Where a balancer's rope is crimped into an eye, cut wire ends and a metal edge would scratch hands and work. This part covers them. Measure down from the top of the crimped ferrule, which is 4 mm in diameter and 5 mm long. The 1 mm rope enters from above, where a hard 23 mm ball, with a 3.2 mm hole for the rope, comes within 2 mm of the ferrule's top. Below the ferrule the rope splits into two legs that spread at 20° each. From about 10.3 mm down the legs wear a coiled wire guard, which is loose and can slide round the eye, and together they measure about 8.5 mm across at 11.5 mm down. The guard's cut ends should be hidden too. The part must go on over the ferrule by hand and stay there without glue while the tool is moved about. 50,000 a year.

It has to stretch over a ferrule and then hold on, so I mould it in TPE. An inner collar has a 3.6 mm bore, 0.4 mm under the ferrule. Below the ferrule a small bead closes the bore to 3.2 mm, so the cap can't slide off upwards. Above it the bore is also 3.2 mm, which forms the stop at the other end. The soft bead gives way when the cap is pushed on and when it leaves the mould.

Outside the collar, a skirt reaches 16.5 mm below the ferrule's top. A skirt of 11.5 mm just covers the guard's ends while the guard sits evenly. But the guard can slide up one leg until it meets the collar, 5.8 mm down, and its other cut end then comes out up to 4.5 mm below so short a skirt. The further 5 mm hide that end with 0.5 mm to spare. The mouth is 14 mm wide inside, so the legs, which measure about 12.1 mm across there, have room to move.

The outside is 16.6 mm across at the mouth and 18.5 mm high. It tapers by 4° to a top rounded with a 4.8 mm radius, which leaves no edge to catch. The skirt's mouth and the collar are both about 1.3 mm thick.

The part in CadQuery (millimetres):

```python
"""Sleeve cap. Its inner collar grips the ferrule and closes under it with a bead; its skirt covers the guard's ends, even when the guard has slid up one leg to the collar.

z points up from the cap's top, which lies 1.98 mm above the ferrule's top.
FERRULE_TOP, BUSH_AT, BALL_AT and CAP_TOP are heights from the axis of the balancer's drum, and TRAY_FOOT is a depth below it.
"""

from math import radians, sqrt, tan
import cadquery as cq

SHEET = 0.8
TRAY_FOOT = 72
FERRULE_D = 4
FERRULE_L = 5
FERRULE_TOP = -99.3
BUSH_H = 3.7
GROOVE = 1.1
BUSH_BORE = 5
FLARE_R = 4
BUSH_AT, THROAT = -TRAY_FOOT - (GROOVE - SHEET) / 2, FLARE_R - BUSH_H
BALL_R = 11.5
EXIT_D = 3.2
BALL_AT = BUSH_AT + THROAT - sqrt((BALL_R + FLARE_R) ** 2 - (BUSH_BORE / 2 + FLARE_R) ** 2)
CAP_D, CAP_H, CAP_TAPER, CAP_EDGE, CAP_WALL = 16.6, 18.5, 4, 4.8, 1.3
CAP_GRIP, CAP_BEAD = 0.4, 0.8
CAP_TOP = BALL_AT - BALL_R + 0.1


def rise(length, angle):
    return length * tan(radians(angle))


def turned(points):
    """A body of revolution about z from its corners: (radius, height)."""
    return cq.Workplane("XZ").polyline(points).close().revolve(360, (0, 0, 0), (0, 1, 0))


seat, grip, mouth = FERRULE_TOP - CAP_TOP, (FERRULE_D - CAP_GRIP) / 2, CAP_D / 2 - CAP_WALL
collar, root, end = grip + CAP_WALL, seat - CAP_WALL, seat - FERRULE_L

cavity = turned([(0, 0), (EXIT_D / 2, 0), (EXIT_D / 2, seat), (grip, seat), (grip, end), (EXIT_D / 2, end - CAP_BEAD / 2), (grip, end - CAP_BEAD),
                 (collar, end - CAP_BEAD), (collar + 0.1, root), (mouth - 1.3, root), (mouth, -CAP_H), (0, -CAP_H)])

result = (
    turned([(0, -CAP_H), (CAP_D / 2, -CAP_H), (CAP_D / 2 - rise(CAP_H, CAP_TAPER), 0), (0, 0)])
    .faces(">Z").edges().fillet(CAP_EDGE)
    .cut(cavity)
)
```
